A servo motor and its cables stick out of the side of a robot's elbow and need a closed, gasketed housing. The joint face is flat. Its outline wraps a circle of radius 117 mm about the motor axis and one of radius 26 at (-177, 136). Four M6 threads lie at (-182, 139), (-65, -84), (84, -65) and (65, 84). The motor is 130 mm square and stands 102 mm above the joint face. Its cables loop up to 110 mm above the face and 195 mm out toward the small circle. Loads are only knocks and the gasket's pressure, but the part rides on the arm, so mass counts. The halls are dry. Four hundred a year are wanted, and no die can be paid for.

A deep, closed shape in this number suits a sand casting. A356 keeps it light, and one core forms the inside. Walls are 5 mm, with 1.1 degrees of draft so that the pattern draws.

The outline follows the joint face. The long lobe is kept at full depth because the cables turn there. At 136 mm deep, the inside roof stands 131 mm above the joint, 29 clear of the motor and 21 of the cables.

The screws would need very long shanks from the top. Instead the wall steps inward around each one and leaves a 6 mm ear at the joint, so an ordinary M6x20 does and its head stays within the outline. At the lobe's tip the whole end is set back for this.

Only the joint face, the holes and the screw seats are machined. The top edge is rounded to 13 mm, and to 4 mm where the wall steps in at the screws and the lobe's tip.

CAD program (CadQuery, mm):

```python
"""J3 cover."""

import math
import cadquery as cq

O = (0, 0)


def polar(radius, angle, centre=O):
    return (centre[0] + radius * math.cos(math.radians(angle)), centre[1] + radius * math.sin(math.radians(angle)))


DRAFT = 1.1  # degrees on the cast walls
CLEARANCE = {3: 3.4, 4: 4.5, 5: 5.5, 6: 6.6, 8: 9, 10: 11, 12: 13.5}
CAP_HEAD = {3: (5.5, 2.5), 4: (7, 3), 5: (8.5, 4), 6: (10, 5), 8: (13, 6), 10: (16, 8), 12: (18, 10)}  # ISO 4762: head, key
BARREL_R = 117
LOBE_AT = (-177, 136)
LOBE_R = 26
COVER_DEPTH = 136
COVER_WALL = 5
EAR = 6
J3_MOTOR_TURN = 142.5
COVER_SCREWS = [polar(r, J3_MOTOR_TURN + 90 * k) for k, r in enumerate((229, 106, 106, 106))]


def wrap(a, b):
    """The outline of a band laid anticlockwise round two circles (u, v, r)."""
    heading = math.degrees(math.atan2(b[1] - a[1], b[0] - a[0]))
    lean = math.degrees(math.acos((a[2] - b[2]) / math.dist(a[:2], b[:2])))
    return (
        cq.Workplane("XY")
        .moveTo(*polar(a[2], heading + lean, a))
        .threePointArc(polar(a[2], heading + 180, a), polar(a[2], heading - lean, a))
        .lineTo(*polar(b[2], heading - lean, b))
        .threePointArc(polar(b[2], heading, b), polar(b[2], heading + lean, b))
        .close()
    )


def lobe(inset, top, edge):
    """The drafted body of the cover from z = -2 up, with its top rim rounded."""
    return (
        wrap((0, 0, BARREL_R - inset), (*LOBE_AT, LOBE_R - inset))
        .extrude(top + 2, taper=DRAFT)
        .faces(">Z")
        .edges()
        .fillet(edge)
        .translate((0, 0, -2))
    )


def cover_grooves(grow, floor):
    """The screw grooves of the J3 cover; at the lobe's tip the whole end is set back and rounded."""
    top = COVER_DEPTH + 1
    front, side = 214 - grow, 21 - grow / 2
    tip = (
        cq.Sketch()
        .polygon([
            (280, -70), (280, 70), (front - 36, 70), (front - 36, side + 30), (front, side),
            (front, -side), (front - 36, -side - 30), (front - 36, -70), (280, -70),
        ])
        .vertices(cq.selectors.BoxSelector((front - 1, -side - 1, -1), (front + 1, side + 1, 1)))
        .fillet(24 - grow)
    )
    grooves = (
        cq.Workplane("XY")
        .placeSketch(tip)
        .extrude(top - floor, taper=DRAFT)
        .rotate((0, 0, 0), (0, 0, 1), J3_MOTOR_TURN)
    )
    for x, y in COVER_SCREWS[1:]:
        groove = wrap((x, y, 12 + grow), (1.3 * x, 1.3 * y, 20 + grow)).extrude(top - floor, taper=DRAFT)
        grooves = grooves.union(groove)
    # the grooves narrow downward
    return grooves.mirror("XY").translate((0, 0, top))


def sharp_above(body, height):
    """A test for the sharp edges of a body above a height."""
    def test(edge):
        p = edge.positionAt(0.5)
        if p.z <= height:
            return False
        faces = edge.ancestors(body, "Face").Faces()
        return len(faces) == 2 and faces[0].normalAt(p).cross(faces[1].normalAt(p)).Length > 0.1

    return test


# Skin and room of the cast cover with its screws in notches of the rim
skin = lobe(0, COVER_DEPTH, 13).cut(cover_grooves(1, EAR + 1.5))
skin = skin.edges().filter(sharp_above(skin.val(), EAR + 2)).fillet(4)
room = lobe(COVER_WALL, COVER_DEPTH - COVER_WALL, 13 - COVER_WALL).cut(cover_grooves(COVER_WALL + 1, -3))

# joint face, screw holes, screw seats
joint_face = cq.Workplane("XY").rect(800, 800).extrude(-7.5)
screw_holes = cq.Workplane("XY").pushPoints(COVER_SCREWS).circle(CLEARANCE[6] / 2).extrude(EAR + 2)
screw_seats = (
    cq.Workplane("XY")
    .workplane(offset=EAR)
    .pushPoints(COVER_SCREWS)
    .circle((CAP_HEAD[6][0] + 2) / 2)
    .extrude(3)
)

result = skin.cut(room).cut(joint_face).cut(screw_holes).cut(screw_seats)
```
